A ball screw in a cylinder is held by bearings at one end only. Its free tip runs inside the hollow piston rod and must be kept near the middle of it. Please design the piece between the two.

Datum: the shoulder where the Ø20 screw steps down. From there the tip is Ø12 and 14.4 mm long, and a Ø15 washer closes it. The rod's bore is reamed to Ø21, in steel.

The screw turns at up to 1,500 rpm, while the rod slides past at up to 250 mm/s and hardly turns. No grease can be supplied here. The leg's thrust does not pass through this piece; it only meets light side forces. Temperatures are 10 to 35 °C. Quantity: 600 a year.

Running dry against steel calls for a plastic that slides well and holds its size, so this is an acetal sleeve, turned from bar.

It floats. The bore is 12.2 mm on the 12 mm tip, and the length of 14 mm leaves 0.4 mm between shoulder and washer. The sleeve can therefore stand still while the screw turns inside it, or turn along with it. The slower case for the material is rubbing on the small diameter: π × 12 mm × 25 rev/s = 0.94 m/s, against 1.6 m/s at the rod's bore.

Outside it measures 20.5 mm. The 0.5 mm of play in the rod allows for misalignment between screw and rod, and for the plastic's growth with heat, yet, with the 0.2 mm on the screw, keeps the tip within 0.35 mm of the rod's axis. Chamfers of 0.5 mm on all four edges help it into the rod and keep the ends from scraping.

The model, in build123d:

```python
"""Tip guide."""

from build123d import *

LEAD_IN = 0.5
ROD_BORE = 21
SCREW_END_D = 12
GUIDE_L = 14
GUIDE_PLAY = 0.5
GUIDE_FLOAT = 0.2


def section(points):
    """Half the section of a round piece, as (radius, height)."""
    with BuildSketch(Plane.XZ) as half:
        Polygon(*points, align=None)
    return half.sketch


def ring(bore, outside, height, lead=0):
    r, R = bore / 2, outside / 2
    if not lead:
        return [(r, 0), (R, 0), (R, height), (r, height)]
    return [(r + lead, 0), (R - lead, 0), (R, lead), (R, height - lead), (R - lead, height), (r + lead, height), (r, height - lead), (r, lead)]


GUIDE_ID, GUIDE_OD = SCREW_END_D + GUIDE_FLOAT, ROD_BORE - GUIDE_PLAY
points = ring(GUIDE_ID, GUIDE_OD, GUIDE_L, LEAD_IN)

with BuildPart() as piece:
    revolve(section(points), Axis.Z)

result = piece.part
```
